Children will pick our robot up by a grip high on its back. Please design that grip. The robot weighs about 1 kg, and a child may tug at the grip with 70 N.

It stands on two flat pads of the back shell. Take the point midway between them, on their surface, as datum: the pads are centred 25.5 mm to the left and right, at equal height, and each is flat to 11 mm across and clear to 17 mm; above them the shell falls away. Each is 2 mm thick with a 2.9 mm hole in its centre, and can be reached from inside the shell before the body is closed. Between the pads the shell's surface lies about level with them at the datum, 3 mm lower at 4 mm further up, and 14 mm lower at 9 mm up. The back panel's frame begins 6.5 mm below the datum and stands 3 mm proud of the pads. Nothing behind the robot limits the grip. It is used indoors and is always in view. 100,000 a year.

The grip needs an opening for fingertips and two firm feet. I make it one ABS moulding, 64 mm long, that stands 20.5 mm off the pads. The opening is 40.5 mm wide at the pads, narrows to 34, and is 13 mm high. A bar 15 mm off the pads, with an opening of 7.5 mm, would be too low for lifting: a child's finger is about 10 mm thick and wouldn't pass there from below, to bear under the bar. The shell falls away above, which would leave about 13 mm between it and that bar's upper edge, but fingertips that come from above would only pinch the bar and could slip off it. So the bar lies 5.5 mm higher between the feet, and these stay low over the screws. The bar's lower edge lies √(6.5² + 10²) = 12 mm from the panel's frame: enough for fingertips from below, not for a fist.

The bar is hollow with 1.6 mm walls and open toward the robot, so the core pulls out straight and the bar has no thick section that sinks on the visible side. The feet could still have some. A pilot 8.7 deep is enough for the screw, but would leave 2.3 mm of plastic over its middle; at 9.3 deep it leaves 1.7 mm. End walls with their inner faces 29 mm off the middle would be 3 mm thick at the pads; at 30 mm they are 2 mm thick. Each foot holds a post with a 2.15 mm pilot, 9.3 deep. A 2.6 × 10 tapping screw from inside the shell passes the 2 mm pad and enters 8 mm, the last 2 of them with its point. A tug of 70 N straight off the pads loads each screw with 35 N. A tug upward, as in lifting, is worse: it acts about 16.5 mm off the pads and tips each foot over its post's edge, 2.8 mm from the screw's axis, so each screw pulls with up to 35 × 16.5 / 2.8 = 206 N. Over π × 2.6 × 6 = 49 mm² of thread that is 4.2 MPa, against some 20 MPa that ABS bears in shear. No screw shows outside.

The model, in CadQuery:

```python
"""Handle. x runs along the bar, y up the robot's back and z away from it.
The pads lie on z = 0, and the brief's datum is at (0, 290.5, 0)."""

from math import copysign, cos, hypot, pi, radians, sin, tan
import cadquery as cq

WALL = 1.6
DRAFT = 1.5
LEAST = 0.6
SECTIONS = 16
POST_D = 5.6
PILOT_D = 2.1
HANDLE_FOOT = (25.5, 290.5)
HANDLE = [(-32, 288, 293, 4, 3), (-30.5, 285, 297, 8.5, 3), (-25, 284.5, 299, 11.5, 3), (-16, 289, 301.5, 19.5, 3), (0, 290.5, 302.5, 20.5, 3)]


def peg(u, v, d, z0, z1, draft=LEAST):
    """A round post or core pin, d across at z0, that narrows toward z1; a negative draft widens it."""
    high = z1 - z0
    return cq.Workplane(obj=cq.Solid.makeCone(d / 2, d / 2 - high * tan(radians(draft)), high, cq.Vector(u, v, z0)))


def polar(r, angle):
    return r * cos(radians(angle)), r * sin(radians(angle))


def flow(rows, count):
    """Rows at even steps on curves that pass through the given ones and never overshoot them."""
    steps = [hypot(b[0] - a[0], max(abs(q - p) for p, q in zip(a[1:4], b[1:4]))) for a, b in zip(rows, rows[1:])]
    rates = [[(q - p) / h for p, q in zip(a, b)] for a, b, h in zip(rows, rows[1:], steps)]
    slopes = [rates[0], *([2 * p * q / (p + q) if p * q > 0 else 0 for p, q in zip(a, b)] for a, b in zip(rates, rates[1:])), rates[-1]]
    out = []
    for i in range(count):
        s, k = i * sum(steps) / (count - 1), 0
        while k < len(steps) - 1 and s > steps[k]:
            s, k = s - steps[k], k + 1
        t, h = s / steps[k], steps[k]
        out.append([(1 + 2 * t) * (1 - t) ** 2 * a + t * (1 - t) ** 2 * h * p + t * t * (3 - 2 * t) * b + t * t * (t - 1) * h * q
                    for a, b, p, q in zip(rows[k], rows[k + 1], slopes[k], slopes[k + 1])])
    return out


def inset_rows(rows, inset):
    """The rows of the surface that lies `inset` inside the given one."""
    fine = flow(rows, 200)
    levels, out = [r[0] for r in fine], []

    def row_at(v):
        k = min(max(sum(level <= v for level in levels), 1), len(fine) - 1)
        share = min(max((v - levels[k - 1]) / (levels[k] - levels[k - 1]), 0), 1)
        return [p + (q - p) * share for p, q in zip(fine[k - 1], fine[k])]

    for k in range(41):
        v = levels[0] + inset + (levels[-1] - levels[0] - 2 * inset) * (1 - cos(k * pi / 40)) / 2
        near = [(row_at(v + along), out_of) for along, out_of in (polar(inset, a) for a in range(10, 171, 5))]
        low, high, top = (min(sign * r[i] - d for r, d in near) for i, sign in ((1, -1), (2, 1), (3, 1)))
        out.append((v, -low, high, top, *row_at(v)[4:]))
    return [r for r in out if r[3] > 0.8 and r[2] - r[1] > 2]


def arch(v, u0, u1, top, full, crest, lean, tilt):
    """A section from the parting over to the parting: full = 2 is an ellipse, 5 nearly square; crest is where it peaks."""
    peak, fine = u0 + (u1 - u0) * crest, []
    for k in range(241):
        c, rise = cos(k * pi / 240), abs(sin(k * pi / 240)) ** (2 / full) if 0 < k < 240 else 0
        half = u1 - peak if c > 0 else peak - u0
        fine.append(cq.Vector(peak + (half - min(lean * top, half / 2) * rise) * copysign(abs(c) ** (2 / full), c), v + tilt * top * rise, top * rise))
    run = [0]
    for a, b in zip(fine, fine[1:]):
        run.append(run[-1] + (b - a).Length)
    points = [fine[0]]
    for k in range(1, 14):
        s = run[-1] * k / 14
        i = sum(r <= s for r in run) - 1
        points.append(fine[i] + (fine[i + 1] - fine[i]) * ((s - run[i]) / (run[i + 1] - run[i])))
    points.append(fine[-1])
    ways = [cq.Vector(-lean, way * tilt, way).normalized() * (run[-1] / 14) for way in (1, -1)]
    return cq.Edge.makeSpline(points, tangents=ways, parameters=list(range(15)), scale=False)


def face(*edges):
    return cq.Face.makeFromWires(cq.Wire.assembleEdges(edges))


def body(rows, inset=0.0):
    """Half of a sculpted solid through rows (u, v0, v1, height, fullness[, crest]), with draft all round."""
    rows = [(*r, 0.5)[:6] for r in rows]
    rows = flow(inset_rows(rows, inset) if inset else rows, SECTIONS)
    slope, arches = tan(radians(DRAFT)), []
    for k, row in enumerate(rows):
        a, b = rows[max(k - 1, 0)], rows[min(k + 1, SECTIONS - 1)]
        steep = min(hypot(1, max(abs(b[1] - a[1]), abs(b[2] - a[2])) / (b[0] - a[0])), 3)
        arches.append(arch(*row, slope * steep, slope * (1 - 2 * (row[0] - rows[0][0]) / (rows[-1][0] - rows[0][0]))))
    loft = cq.Solid.makeLoft([cq.Wire.assembleEdges([a]) for a in arches])
    skin = cq.Workplane(obj=loft).faces("%BSPLINE").val()
    edges = sorted(skin.Edges(), key=lambda e: e.positionAt(0.5).z)
    rims, ends = edges[:2], edges[2:]
    chords = [cq.Edge.makeLine(e.startPoint(), e.endPoint()) for e in ends]
    shell = cq.Shell.makeShell([skin, face(*rims, *chords), *(face(e, c) for e, c in zip(ends, chords))])
    solid = cq.Solid.makeSolid(shell).fix()
    # the sections are drawn across x, so swap x and y
    return cq.Workplane(obj=solid.mirror(cq.Vector(1, -1, 0)))


def rib(u0, u1, v0, v1):
    """A rib that grows from the shell's wall down past the parting."""
    z0, z1 = -1, 60
    grow = 2 * (z1 - z0) * tan(radians(LEAST))
    return (
        cq.Workplane("XY", origin=((u0 + u1) / 2, (v0 + v1) / 2, z0))
        .rect(u1 - u0, v1 - v0)
        .workplane(offset=z1 - z0)
        .rect(u1 - u0 + grow, v1 - v0 + grow)
        .loft(ruled=True)
    )


def twins(shape):
    return shape.mirror("YZ", union=True)


rows = [*HANDLE, *((-r[0], *r[1:]) for r in HANDLE[-2::-1])]
outside = body(rows)

# lets fingertips in from below
opening = (
    cq.Workplane("XZ", origin=(0, 280, 0))
    .polyline([(-20.5, -1), (20.5, -1), (17, 13), (-17, 13)])
    .close()
    .extrude(-30)
    .edges("|Y and >Z")
    .fillet(4)
)

room = (
    body(rows, WALL)
    .union(opening)
    .cut(twins(peg(*HANDLE_FOOT, POST_D, -1, 20, -LEAST)))
    .cut(twins(rib(30, 40, 280, 300)))
    .union(twins(peg(*HANDLE_FOOT, PILOT_D + 0.05, 0, 9.3)))  # deeper than the screw, so that no thick spot sinks above
)

result = outside.cut(room)
```
